Four arms of a quadcopter meet at its centre, under a deck. This part closes the joint from below, so that the arm roots are clamped between two faces.

Requirements, from the frame's centre, x sideways and y to the rear, in mm:

- It bears on the flat undersides of the four roots, which are about 20 wide and run out diagonally.
- M3 screws pass up through it into the deck: eight at (±5.5, ±14) and (±14, ±5.5), four at (±15.25, ±15.25). Their heads, 5.7 across and 1.65 high, bear on its underside.
- At full thrust each arm's inner end presses down on it with about 80 N.
- The floor is 6 below the arms' undersides. At least 2 must stay free under the screw heads.
- It comes off with hand keys whenever the frame is stripped, and meets grass and grit.
- 400 are needed a year.

The height decides the thickness. Of the 6 mm under the arms, the heads take 1.65 mm and 2 mm must stay free, which leaves 2.35 mm. I take 2 mm sheet, so the heads clear the floor by 2.35 mm.

The material is 6061-T6, drilled, routed and anodised black. It bears the screw heads directly, without washers.

The plate is 40 × 46 mm with 6 mm corner radii. That covers all twelve screws and supports each root to about 27 mm from the centre. Three screws stand within the area of each root, so the 80 N passes into their heads over a short lever.

All the holes are 3.2 mm clearance holes, because the threads are above, in the deck. A 10 mm window in the middle lets air through to the electronics. The long sides are drawn in slightly at their middles.

The part in build123d (millimetres):

```python
"""Brace plate."""

from build123d import *

CORNERS = [(-1, 1), (-1, -1), (1, -1), (1, 1)]  # rotors 1 to 4: rear right, front right, front left, rear left
PLATE_T = 2
M3_CLEAR = 3.2
STACK = 30.5  # standard flight stack: four M3 on a square
STACK_HOLES = [(sx * STACK / 2, sy * STACK / 2) for sx, sy in CORNERS]
ROOT_PAIR = [(5.5, 14), (14, 5.5)]  # the two screws of an arm
ROOT_HOLES = [(sx * x, sy * y) for sx, sy in CORNERS for x, y in ROOT_PAIR]
LOBE_W = 42
LOBE_FROM = 6.5
WAIST_W = 32  # leaves the centres of the nearest screw holes over 4.5 to the edge
BRACE_WINDOW = 10
BRACE_END = 23


def rounded_outline(corners):
    """A face through corners (x, y, radius)."""
    with BuildSketch() as outline:
        with BuildLine():
            FilletPolyline(*[c[:2] for c in corners], radius=[c[2] for c in corners], close=True)
        make_face()
    return outline.sketch


def both_sides(half):
    return half + [(-x, y, r) for x, y, r in reversed(half)]


with BuildPart() as brace:
    outline = rounded_outline(both_sides([
        (LOBE_W / 2 - 1, -BRACE_END, 6), (LOBE_W / 2 - 1, -LOBE_FROM, 3), (WAIST_W / 2, 0, 2), (LOBE_W / 2 - 1, LOBE_FROM, 3), (LOBE_W / 2 - 1, BRACE_END, 6)]))
    extrude(outline, PLATE_T, dir=(0, 0, 1))
    with Locations(*ROOT_HOLES, *STACK_HOLES):
        Hole(M3_CLEAR / 2)
    Hole(BRACE_WINDOW / 2)

result = brace.part
```
